An electromagnet in a vibration drive must be held above a steel base, and its air gap of 0.6 mm must be set at assembly by sliding it about 1 mm either way. Positions run rearward from the pole faces and up from the base's seat. The base has two M4 threads at 39.5 mm, 11 mm either side of the centre, and a wall at 49.2. The core's underside lies at a height of 9.5, and the core ends at 32. Two M3 screws come down through it at 28, 18 mm either side of the centre. The coil hangs 7.7 mm below the core and reaches back to 24. The M4 screws carry washers 9 mm across and are turned from above. The magnet pulls forward with about 25 N, 100 times a second. Make 1,000 a year.

Sawn and milled 6061-T6 suits a small block with two levels and four holes. Aluminium also draws no flux from the core.

The high step, 9.525 mm, carries the core and keeps the coil 1.8 mm off the base. It starts 24.5 mm behind the poles, half a millimetre behind the coil, and ends at 33, so the rear of the core rests on it. Its M3 threads go right through. The width of 44 leaves 2.5 mm of metal outside them.

The foot behind the step is 4.8 mm high. Its two slots are 4.5 wide with 3 mm between end centres, so the magnet slides 1.5 mm either way. At the end of that travel the washers still clear the step by 0.5 mm. The foot ends at 46.7, which leaves 2.5 mm to the wall for the same movement.

CAD program (OpenSCAD, mm):

```openscad
// Bracket. Its slots set the air gap; the pole faces lie at x = 0.

$fn = 96;

M4_CLEAR = 4.5;
CORE_HOLES = [[-28, -18], [-28, 18]];
BRACKET_L = 22.225;
BRACKET_W = 44;
BRACKET_H = 9.525;
BRACKET_FOOT = 4.8;
BRACKET_FRONT = -24.5;
BRACKET_STEP = -33;
BRACKET_SLOTS = [[-39.5, -11], [-39.5, 11]];
BRACKET_TRAVEL = 3;

eps = 0.01;

module profile() {
    back = BRACKET_FRONT - BRACKET_L;
    polygon([
        [back, 0],
        [BRACKET_FRONT, 0],
        [BRACKET_FRONT, BRACKET_H],
        [BRACKET_STEP, BRACKET_H],
        [BRACKET_STEP, BRACKET_FOOT],
        [back, BRACKET_FOOT]
    ]);
}

module slot(travel, d) {
    hull()
        for (x = [-travel / 2, travel / 2])
            translate([x, 0]) circle(d = d);
}

module bracket() {
    difference() {
        rotate([90, 0, 0])
            linear_extrude(BRACKET_W, center = true) profile();

        for (p = BRACKET_SLOTS)
            translate([p.x, p.y, -eps])
                linear_extrude(BRACKET_FOOT + 2 * eps)
                    slot(BRACKET_TRAVEL, M4_CLEAR);

        for (p = CORE_HOLES)
            translate([p.x, p.y, -eps])
                cylinder(r = 3 / 2, h = BRACKET_H + 2 * eps);
    }
}

bracket();
```
